- Job: takes the pull of a handle post past a perforated front plate to the plate's stiff folded edges
- Heights are in mm above the plate's lower edge
- The post's 8 mm stud passes through at 23.9, and a 15 mm washer and a nut bear on this part from behind
- The plate's flat back runs from 2.0 to 39.4, where its bends begin
- The plate between is pierced with vents, so this part should hide as little of it as it can
- Load: 75 N, pulling the stud forward
- Indoor air, out of sight
- 40,000 a year

This is a small beam: 75 N at the stud, carried to both ends of the plate's flat. It is 37.2 mm long, which leaves 0.1 mm to each bend, and reaches 21.8 mm below the stud and 15.4 above.

To spare the vents it is only 4 mm wide, and gets its strength from thickness instead. At the edge of the eye the lower arm carries 31 N × 15.1 mm = 469 N mm. With 2.5 mm of thickness that makes 112 MPa, half of what mild steel bears. At 1.5 mm it would be 313 MPa and the strip would bend.

The 14 mm eye supports the washer and leaves 2.9 mm of metal on each side of the 8.2 mm hole. A flat piece needs only piercing and blanking; it is then tumbled and plated with black zinc. The ends are rounded to 1.5 mm.

CAD program (OpenSCAD, mm):

```openscad
// Post stay. A flat strip under the post's nut; it takes the handle's pull past the honeycomb to the faceplate's lips.
// The origin is the stud's centre, 23.9 above the plate's lower edge; y points up.

$fn = 96;

HEIGHT = 41.4;
T = 1;
BEND_R = 1;
SEAM = 0.2;
POST_Z = 23.9;
STUD_CLEAR = 8.2;
// stay behind each post
STAY_T = 2.5;
STAY_W = 4;
STAY_EYE = 14;
STAY_R = 1.5;

edge = BEND_R + T + SEAM / 2;
eps = 0.01;

module strip() {
    translate([-STAY_W / 2, edge - POST_Z])
        offset(r = STAY_R) offset(delta = -STAY_R)
            square([STAY_W, HEIGHT - 2 * edge]);
}

module stay() {
    difference() {
        linear_extrude(STAY_T)
            // fillets where the strip meets the eye
            offset(r = -STAY_R) offset(delta = STAY_R) {
                strip();
                circle(d = STAY_EYE);
            }
        translate([0, 0, -eps])
            cylinder(d = STUD_CLEAR, h = STAY_T + 2 * eps);
    }
}

stay();
```
